The lower left side of a placement machine's cabinet has to be closed. Electrics inside give off heat, and two 120 mm fans at the rear blow the air out through 94 cm² of slots.

Heights are from the floor, distances from the machine's front face.
- Three posts with flush outer faces, centred at 90, 780 and 1,508.5 mm, have M5 threads at heights 220 and 500. A beam lies on them from 570 to 670, its outer face flush with theirs.
- The closed area runs from a sill at 160 to a plate at 670, and from a front return ending at 24 to a rear panel at 1,558.5. The return stands 16 mm outside the posts' faces; the front panel that it belongs to has its back at 1.5.
- Just under the top, at 667 to 668.5, the edge of an upper cover passes 2.5 mm outside the posts' faces.
- Fresh air must enter here, with more area than the outlets.
- Indoor use; removable for service.
- 200 a year.

This is a flat closure with air inlets, so it is a single blank of 2 mm DC01, cut by laser and painted. Nothing needs a bend: the posts hold it flat. The sheet ends under the upper cover's edge, which therefore doesn't limit its thickness; the reason for 2 mm is weight: 12 kg to lift off for service, against 18 kg at 3 mm.

The sheet is 1,554 × 500 mm, from 3.5 to 1,557.5 in depth and from 165 to 665 in height. A sheet of the opening's full 510 mm that touched the rear panel wouldn't go in: nothing would be left for paint, weld seams and the frame's tolerance, and its top 3 mm would be caught behind the upper cover's edge. This one has 5 mm free above the sill, 2 mm under that edge and 1 mm at the rear panel; the 5 mm over the sill stay open between the posts, but are narrower than the inlets. At the front the return stands 14 mm outside the sheet, so a sheet that ended just behind it would leave a 14 mm slit into the cabinet. This one reaches 20.5 mm in behind the return, to 2 mm from the front panel, and its front edge goes in first. Six 5.5 mm holes meet the posts' M5 threads.

The inlets are twenty slots of 140 × 6 mm, in two columns of ten at 18 mm pitch, between the middle and rear posts. They give 166 cm², about 1.8 times the outlets, so the fans are not throttled here. Besides these and the screw holes the sheet has no opening: even one of 165 × 22 mm below the beam would let fingers or a tool reach in to the electrics. All of it comes from one laser program without tooling.

CAD program (build123d, mm):

```python
"""Left side wall."""

import math
from build123d import *

UP = (0, 0, 1)
DOWN = (0, 0, -1)
BACK = (0, 1, 0)
LEFT = (-1, 0, 0)
RIGHT = (1, 0, 0)


def pair(half, about=0):
    return (about - half, about + half)


def row(count, pitch, about=0):
    return [about + (k - (count - 1) / 2) * pitch for k in range(count)]


def seats(way, x, y, z):
    """A grid of places on a face that looks along way; each of x, y, z is one number or several."""
    xs, ys, zs = (v if isinstance(v, (list, tuple)) else [v] for v in (x, y, z))
    across = (0, 1, 0) if way[0] else (1, 0, 0)
    return [Plane((a, b, c), across, way).location for a in xs for b in ys for c in zs]


def under(places, depth):
    return [place * Pos(0, 0, -depth) for place in places]


CLEAR = {3: 3.4, 4: 4.5, 5: 5.5, 6: 6.6, 8: 9, 10: 11, 12: 13.5}
PRESS_NUT = {4: (5.4, 7.9, 2), 6: (8.75, 11.1, 4.1)}
DEPTH = 1560
SKIN = 1.5  # thickness of the front and rear panels, between which this wall stands; the wall's own is WALL_T
REAR = DEPTH - SKIN
SILL_TOP = 160
BED_UNDER = 670
BASE_FRONT = 40
TUBE = 100
CROSS_Y = (BASE_FRONT + TUBE / 2, 780, REAR - TUBE / 2)
POST_X = 805
WALL_X = POST_X + TUBE / 2
WALL_SCREW_Z = (220, 500)


def wall_screws(side):
    return seats((side, 0, 0), side * (WALL_X + WALL_T), CROSS_Y, WALL_SCREW_Z)


WALL_T = 2
WALL_Y, WALL_Z = (SKIN + 2, REAR - 1), (SILL_TOP + 5, BED_UNDER - 5)  # reaches in behind the front return; ends 2 under the upper cover's edge
HATCH_Y, HATCH_Z, HATCH_LAP = (490, 660), (385, 535), 18
HATCH_SCREWS = seats(RIGHT, WALL_X + WALL_T + SKIN, sum(HATCH_Y) / 2, (HATCH_Z[0] + 8, HATCH_Z[1] - 8))
RECESS_Y = (1060, 1440)
RECESS_Z = (172, 546)
HIGH = (Align.CENTER, Align.CENTER, Align.MAX)
CUT = Mode.SUBTRACT


def block(x, y, z, mode=Mode.ADD):
    """A box between three pairs of coordinates."""
    with Locations((min(x), min(y), min(z))):
        Box(abs(x[1] - x[0]), abs(y[1] - y[0]), abs(z[1] - z[0]), align=Align.MIN, mode=mode)


def drill(places, d, depth):
    with Locations(*places):
        Cylinder(d / 2, depth, align=HIGH, mode=CUT)


def outline(points):
    """A sketch through corners (u, v), or (u, v, radius) for a rounded one."""
    corners = []
    for k, (u, v, *radius) in enumerate(points):
        here = Vector(u, v)
        if not radius:
            corners.append([here])
            continue
        back, on = ((Vector(*points[n % len(points)][:2]) - here).normalized() for n in (k - 1, k + 1))
        half = math.acos(back.dot(on)) / 2
        leg, rise = radius[0] / math.tan(half), radius[0] / math.sin(half) - radius[0]
        corners.append([here + back * leg, here + (back + on).normalized() * rise, here + on * leg])
    with BuildSketch() as sketch:
        with BuildLine():
            for corner, following in zip(corners, corners[1:] + corners[:1]):
                if len(corner) == 3:
                    ThreePointArc(*corner)
                if (following[0] - corner[-1]).length > 1e-6:
                    Line(corner[-1], following[0])
        make_face()
    return sketch.sketch


def rounded(u, v, radius):
    return outline([(u[0], v[0], radius), (u[1], v[0], radius), (u[1], v[1], radius), (u[0], v[1], radius)])


def prism(sketch, axis, span, mode=Mode.ADD, taper=0):
    """Extrudes a sketch along x (drawn in y, z), y (drawn in x, z) or z (drawn in x, y), from span[0] to span[1]."""
    plane, way = {"x": (Plane.YZ.offset(span[0]), RIGHT), "y": (Plane.XZ.offset(-span[0]), BACK), "z": (Plane.XY.offset(span[0]), UP)}[axis]
    extrude(plane * sketch, abs(span[1] - span[0]), Vector(way) * math.copysign(1, span[1] - span[0]), taper=taper, mode=mode)


def slots(places, length, width, depth):
    with Locations(*places):
        add(extrude(rounded(pair(length / 2), pair(width / 2), width / 2), depth, DOWN, mode=Mode.PRIVATE), mode=CUT)


side = -1

span = (side * WALL_X, side * (WALL_X + WALL_T))
with BuildPart() as wall:
    block(span, WALL_Y, WALL_Z)
    drill(wall_screws(side), CLEAR[5], WALL_T)
    if side > 0:
        prism(rounded((HATCH_Y[0] + HATCH_LAP, HATCH_Y[1] - HATCH_LAP), (HATCH_Z[0] + HATCH_LAP, HATCH_Z[1] - HATCH_LAP), 5), "x", span, CUT)
        prism(rounded(RECESS_Y, RECESS_Z, 3), "x", span, CUT)
        drill(under(HATCH_SCREWS, SKIN), PRESS_NUT[4][0], WALL_T)
    else:  # air inlets
        slots(seats(LEFT, span[1], pair(90, 1150), row(10, 18, 350)), 140, 6, WALL_T)

result = wall.part
```
